On the roof of a small quadcopter stands a sensor head. Please design the piece between roof and head.

Datum: the flat seat in the roof, under the head's centre; y rearward, z up, in mm.
- The seat is a shallow recess, 19.6 wide, from y -14.1 to 11.5, almost a half circle in front and square behind. It has 1.6 holes at (0, -9.5) and (0, 9), reached from below through a 1.2 floor, and a 7 x 4.4 cable hole at (0, 3).
- The head's flat underside is at z 9, 17.8 wide, from y -11.5 to 13.1. It has 1.6 holes at (5.2, -6.4) and (-5.2, 7.4), with threads further up, and the same cable hole.
- Three 0.6 wires pass through, with a slack loop that lets the roof be lifted for unplugging. The loop needs about 14 x 12, and 6 of height.

If the aircraft lands on its back at 5 g, the head pushes down with 8.5 N. Yearly quantity: 100,000.

The neck is an upside-down cup in ABS, because the wire loop needs the whole inside. Walls of 1.1 mm are ample: 8.5 N spread over a rim some 80 mm long is about 0.1 MPa.

The foot follows the recess with 0.1 mm all round. Round in front and square behind, it fits one way only, and the recess takes side knocks off the screws. The sides lean in by 3°, so the cup leaves its mould easily.

Two bosses hang from the roof of the cup and take 1.4 mm thread-forming screws from below. The head's screws go the other way: they are put in from inside the cup, up through two holes, before the neck is fixed to the aircraft. No screw shows outside.

The top is 1.3 mm thick under the head. Its outer edge is stepped down by 0.6 mm, which leaves an even gap under the head at the sides and behind. In front there is none: the raised top reaches y -12.4 and the head only y -11.5, so a ledge some 8 mm wide sticks out by up to 0.9 mm. Only the looks suffer; for a gap there too, the raised top must be cut back to y -10.7.

The model, in FreeCAD:

```python
"""Turret neck."""

import math
import FreeCAD as App
import Part
from FreeCAD import Vector

THIN = 1.1
DRAFT, RIB_DRAFT = 1, 0.6
SMALL_PILOT = 1.1
SMALL_CLEAR = 1.6
SMALL_BOSS = 3.2
NECK = [(-9.7, -14, 9.6), (9.7, -14, 9.6), (9.7, 11.4, 3), (-9.7, 11.4, 3)]
NECK_HIGH = 8.4
NECK_DRAFT = 3
HEAD_FOOT = 9
NECK_SCREWS = [(0, -9.5), (0, 9)]
HEAD_SCREWS = [(5.2, -6.4), (-5.2, 7.4)]
TURRET_CABLE = (0, 3, 7, 4.4)


def tan(degrees):
    return math.tan(math.radians(degrees))


def rect(x0, x1, y0, y1, r=0):
    return [(x0, y0, r), (x1, y0, r), (x1, y1, r), (x0, y1, r)]


def centred(x, y, width, length, r=0):
    return rect(x - width / 2, x + width / 2, y - length / 2, y + length / 2, r)


def sketch(corners, z=0, inset=0):
    """A wire round a rectangle's corners (x, y, radius) at height z, drawn in by inset all round."""
    inward = [(1, 1), (-1, 1), (-1, -1), (1, -1)]
    starts = [180, 270, 0, 90]
    arcs = []
    for (x, y, radius), (dx, dy), start in zip(corners, inward, starts):
        centre = Vector(x + dx * radius, y + dy * radius, z)
        arcs.append(Part.makeCircle(radius - inset, centre, Vector(0, 0, 1), start, start + 90))
    edges = []
    for a, b in zip(arcs, arcs[1:] + arcs[:1]):
        edges += [a, Part.makeLine(a.Vertexes[-1].Point, b.Vertexes[0].Point)]
    return Part.Wire(edges)


def pad(corners, z0, z1, taper=DRAFT, inset=0):
    """An extrusion that has its outline at z0 and narrows toward z1."""
    foot = sketch(corners, z0, inset)
    if not taper:
        return Part.Face(foot).extrude(Vector(0, 0, z1 - z0))
    return Part.makeLoft([foot, sketch(corners, z1, inset + abs(z1 - z0) * tan(taper))], True, True)


def pin(x, y, d, z0, z1, taper=RIB_DRAFT):
    """A round boss or core pin that has its diameter at z0 and narrows toward z1."""
    foot, way, high = Vector(x, y, z0), Vector(0, 0, z1 - z0), abs(z1 - z0)
    if not taper:
        return Part.makeCylinder(d / 2, high, foot, way)
    return Part.makeCone(d / 2, d / 2 - high * tan(taper), high, foot, way)


neck = pad(NECK, 0, NECK_HIGH, NECK_DRAFT)
neck = neck.makeFillet(0.5, [e for e in neck.Edges if e.CenterOfMass.z > NECK_HIGH - 0.01])
neck = neck.fuse(pad(NECK, NECK_HIGH, HEAD_FOOT, inset=1.6)).removeSplitter()
neck = neck.cut(pad(NECK, 0, NECK_HIGH - 0.7, NECK_DRAFT, THIN))
neck = neck.multiFuse([pin(x, y, SMALL_BOSS + 0.2, NECK_HIGH, 0) for x, y in NECK_SCREWS]).removeSplitter()

holes = [pin(x, y, SMALL_PILOT, 0, NECK_HIGH - 1.5, 0.3) for x, y in NECK_SCREWS]
holes += [pin(x, y, SMALL_CLEAR, 5, HEAD_FOOT, 0) for x, y in HEAD_SCREWS]
holes.append(pad(centred(*TURRET_CABLE, 1), 5, HEAD_FOOT, 0))
for hole in holes:
    neck = neck.cut(hole)

result = neck.removeSplitter()
Part.show(result)
```
